Spilled fuel in a generator bay must not run forward under the firewall to the electrics. This kerb is the front edge of the tray that stops it.
- It stands on a 4 mm steel floor and must be fuel-tight to it.
- Its front lies against the rear face of a 1.5 mm firewall, and a sealant bead joins the two.
- The generator's skid begins 11.5 behind that face.
- Two side kerbs, 4 thick, run back from its rear face. Their outer faces are 1,808 apart.
- The door sills begin 907 each side of the middle.
- Drains empty the tray, so the kerb only has to hold back a surge 30 high.
- One per machine, 60 a year.

A flat bar on edge is enough here, because the kerb carries no load beyond a splash. Mild steel can be seam-welded to the floor, and that weld is the fuel-tight joint.

The bar is 40 high, 10 above the surge. At 4 thick it leaves 7.5 mm to the generator's skid. Its flat front gives the sealant a 40 mm face against the firewall.

I cut it to 1,808, so its ends are flush with the outer faces of the side kerbs and the corners can be welded shut. That leaves 3 mm to each sill. Two square saw cuts make the piece, and there are no holes to seal.

The part in CadQuery (millimetres):

```python
"""Cross kerb. Seam-welded to the floor and sealed to the firewall, it keeps spilled fuel from the electrics.
x runs rearward from the front of the house and z up from the ground: the floor's top is at z = 900, the firewall's rear face at x = 1768.5."""

import cadquery as cq

FLOOR_Z = 900
FIREWALL_X = 1767
FIREWALL_T = 1.5
KERB_Y = 904
KERB_H = 40
KERB_T = 4

result = (
    cq.Workplane("XY", origin=(FIREWALL_X + FIREWALL_T, 0, FLOOR_Z))
    .box(KERB_T, 2 * KERB_Y, KERB_H, centered=(False, True, False))
)
```
